Please design the board that closes a dollhouse bookcase at the bottom and, as the same piece turned over, at the ceiling. That makes two per case and 10,000 a year.

Take the front faces of the corner posts as datum. The inner faces of posts and side panels stand 75 mm apart. Cuts 1 mm deep and 3.1 to 3.2 mm high run along both sides from the datum to the rear, with square corners, and receive the board's ends. These boards alone must set the width of the case. The back panel's inner face is 32.5 mm behind the datum and is glued to the board.

The face away from the books is glued to the top at the ceiling position, so it must be flat. The front edge is in full view between the posts. At the bottom, a finger may press 5 N at mid-span, with no more than 0.3 mm of sag. Heated rooms, white paint.

Since this board sets the width, its length has no play: 77 mm, to seat on the floors of both 1 mm cuts. Both positions use the same piece, sawn at one stop, so that the case closes parallel. The depth is 32.5 mm, from the post faces to the back.

It is 3 mm MDF, which enters the cuts with 0.1 to 0.2 mm for glue and gives a smooth painted edge. At 3 GPa, 5 N at mid-span gives 5 × 76³ / (48 × 3,000 × 73) = 0.21 mm of sag.

Only the front edge facing the books is rounded, to 1 mm; the other face stays flat for gluing. The rounding dies out on 2.5 mm curves just before the posts. Carried through to the ends, it would leave small open notches in the front of the post joints. The nose is routed with the board lying flat.

The model, in CadQuery:

```python
"""Case board. Bottom board and, turned over, ceiling board; the front edge is rounded toward the opening."""

import math
import cadquery as cq

WIDTH = 85        # over the posts
DEPTH = 34        # over the posts
POST = 5          # square strip
BOARD = 3         # sheet of the shelves, case boards and side panels
NOSE_R = 1        # routed edges
RUN_OUT = 2.5     # radius on which the nose of a case board dies out before each post
HOUSING = 1       # depth of the housings, grooves and rebates
BACK = 1.5        # lies flush in rebates of the rear posts
INSIDE_W = WIDTH - 2 * POST
BOARD_L = INSIDE_W + 2 * HOUSING  # the two case boards alone set the width
BOARD_D = DEPTH - BACK

# The ceiling board too runs through to the back
board = cq.Workplane("XY").box(BOARD_L, BOARD_D, BOARD, centered=(True, False, True))

# The nose runs out between the posts; the ends stay square and fill their housings
end = INSIDE_W / 2
straight = end - RUN_OUT
s = math.sqrt(0.5)
run = (
    cq.Workplane("XY", origin=(0, 0, BOARD / 2))
    .moveTo(-end, -RUN_OUT)
    .threePointArc((-straight - RUN_OUT * s, -RUN_OUT + RUN_OUT * s), (-straight, 0))
    .lineTo(straight, 0)
    .threePointArc((straight + RUN_OUT * s, -RUN_OUT + RUN_OUT * s), (end, -RUN_OUT))
)
nose = (
    cq.Workplane("XZ", origin=(0, -RUN_OUT, 0))
    .moveTo(-end, BOARD / 2)
    .lineTo(-end - NOSE_R, BOARD / 2)
    .threePointArc(
        (-end - NOSE_R + NOSE_R * s, BOARD / 2 - NOSE_R + NOSE_R * s),
        (-end, BOARD / 2 - NOSE_R),
    )
    .close()
    .sweep(run)
)

result = board.cut(nose)
```
